The roof of a toy drone's canopy carries the brand's mark. It also has a shaved moulding scar that buyers must not see.
- The roof is curved one way only, along the aircraft, with a radius of 107 mm.
- A fine groove frames the place. Seen from above, its inner edge is 40.4 mm long, and 9.4 mm wide at the front, 14.2 mm at 23 mm from the front, and 12.2 mm at the rear. Its corners have radii of 2.6 mm in front and 4.6 mm behind.
- The scar lies inside this frame.
- No load but fingers and light knocks. Used indoors and in dry gardens.
- Two or three brands share the aircraft, so a change of colour must not need a new tool.
- 100,000 a year.

A one-way curve can be covered by flat sheet, so this is PET film 0.2 mm thick, cut on a steel-rule die and held by adhesive. Bending it to 107 mm strains its faces by only 0.1 / 107, about 0.1 %, so it has little urge to lift.

The outline follows the frame 0.1 mm inside it: 40.2 mm long seen from above, which is 41.2 mm when cut flat, and 14 mm at the widest. The groove then hides small errors in placing. The corners are rounded to 2.5 and 4.5 mm to match, which also leaves no sharp point for a fingernail.

The film is opaque orange and covers the scar. Another brand takes another roll on the same die.

The model, in build123d:

```python
"""Badge, drawn bent and in its place on the aircraft: the nose points to -y, z is up, and the frame's inner edge starts at y = -7.3."""

from build123d import *

DECK_HALF = 28
CANOPY_BASE = 62
CROWN_Y, CROWN_Z, CROWN_R = -6.5, 80, 107  # the arc of the roof
BADGE_PLAN = [(-7.2, 4.6), (16, 7), (33, 6)]  # y, half width
BADGE_CORNERS = (2.5, 4.5)
BADGE_T = 0.2


def badge_plan(grow=0.0):
    (y0, w0), (y1, w1), (y2, w2) = BADGE_PLAN
    with BuildSketch() as plan:
        with BuildLine():
            flank = ThreePointArc((w0 + grow, y0 - grow), (w1 + grow, y1), (w2 + grow, y2 + grow))
            mirror(flank, Plane.YZ)
            Line((w0 + grow, y0 - grow), (-w0 - grow, y0 - grow))
            Line((w2 + grow, y2 + grow), (-w2 - grow, y2 + grow))
        make_face()
        fillet(plan.vertices().group_by(Axis.Y)[0], BADGE_CORNERS[0] + grow)
        fillet(plan.vertices().group_by(Axis.Y)[-1], BADGE_CORNERS[1] + grow)
    return plan.sketch


def under_crown(sink):
    return Solid.make_cylinder(CROWN_R - sink, 2 * DECK_HALF, Plane((-DECK_HALF, CROWN_Y, CROWN_Z - CROWN_R), x_dir=(0, 1, 0), z_dir=(1, 0, 0)))


with BuildPart() as badge:
    extrude(Pos(0, 0, CANOPY_BASE) * badge_plan(), CROWN_Z - CANOPY_BASE + 1)
    add(under_crown(-BADGE_T), mode=Mode.INTERSECT)
    add(under_crown(0), mode=Mode.SUBTRACT)

result = badge.part
```
